Inside a plastic battery holder, this contact joins the minus spring of one AA cell to the plus contact of the next, 14.5 mm away, and carries up to 4 A when motors start. Seen from the plus contact's centre, a rivet with a 3 mm shank clamps the link there to the 1.3 mm wall, and the wall has a window 1.4 mm wide and 5 mm high, 7.25 mm along and 1 mm off the line of centres; at 14.5 mm a second 3 mm rivet is to clamp the end coil of the 7 mm wide spring, of 0.5 mm wire, under a brim on a shoulder 6 mm wide and 0.5 mm high, and the rivet's rolled tail, 4.4 mm wide and 0.25 mm thick, comes between link and wall. The holder is used indoors, and 50,000 links go into a year's production.

A single rivet into the wall would let the link swing, and the spring's rivet tail would hold it off the wall. The shape answers both.

It is a round-ended strip, 24.5 x 10 x 0.3 mm, pierced, embossed and blanked from C260 brass and then nickel plated. A key 4.6 mm wide is lanced out of the middle and stands 1.05 mm into the window, within the wall's thickness. With 0.2 mm of play at each side it limits the swing to under 2 degrees.

Around the spring's hole a seat, 7.4 mm wide at its top, is raised by 0.3 mm. The rolled tail hides beneath it, and the strip lies flat on the wall. Both holes are 3.1 mm.

The tail alone would need a seat only 5 mm wide, but that would leave the spring loose. The end coil is 6 mm wide inside and would drop round such a seat onto the strip, while the rivet's shoulder stood on the seat. The brim would then be 0.3 + 0.5 = 0.8 mm above the strip, and the 0.5 mm wire would have 0.3 mm of play. At 7.4 mm the seat is wider than the 7 mm spring, so that the coil lies on it and is clamped; the seat's foot is 8 mm wide, within the 10 mm strip. The spring stands 0.3 mm higher than it would on the strip, and its cell presses it that much shorter.

Beside the lanced opening 5.4 mm of width is left, or 1.6 mm² of brass: 2.5 A/mm² at 4 A.

The model, in build123d:

```python
"""Cell link. Joins one cell's spring to the next cell's eyelet; the raised seat hides the tail of the spring's rivet."""

from build123d import *

FOOTED = (Align.CENTER, Align.CENTER, Align.MIN)
HUNG = (Align.CENTER, Align.CENTER, Align.MAX)
CELL_PITCH = 14.5
WINDOW_OFFSET = 1
CONTACT_T = 0.3
CONTACT_D = 10
EYELET_HOLE = 3.1
KEY_W, KEY_L, KEY_AT = 4.6, 1.2, (CELL_PITCH / 2, -WINDOW_OFFSET)  # a link's key stands in a window of the wall, so that the link can't swing on its eyelet
SEAT_D = 7.4  # wider than the spring, so that its end coil lies on the seat and is clamped under the rivet's brim
SEAT_H = 0.3


def link_outline():
    with BuildSketch() as outline:
        with Locations((CELL_PITCH / 2, 0)):
            SlotCenterToCenter(CELL_PITCH, CONTACT_D)
    return outline.sketch


t, seat = CONTACT_T, (CELL_PITCH, 0)
with BuildPart() as link:
    with BuildSketch():
        add(link_outline())
        with Locations(KEY_AT):
            Rectangle(KEY_L, KEY_W, align=(Align.MAX, Align.CENTER), mode=Mode.SUBTRACT)
    extrude(amount=t)
    with Locations((*KEY_AT, t)):
        Box(t, KEY_W, t / 2 + KEY_L, align=HUNG)
    with Locations((*seat, t)):
        Cone(SEAT_D / 2 + SEAT_H, SEAT_D / 2, SEAT_H, align=FOOTED)
    with Locations(seat):
        Cone(SEAT_D / 2 + SEAT_H, SEAT_D / 2, SEAT_H, align=FOOTED, mode=Mode.SUBTRACT)
    with Locations((0, 0), seat):
        Hole(EYELET_HOLE / 2)

result = link.part
```
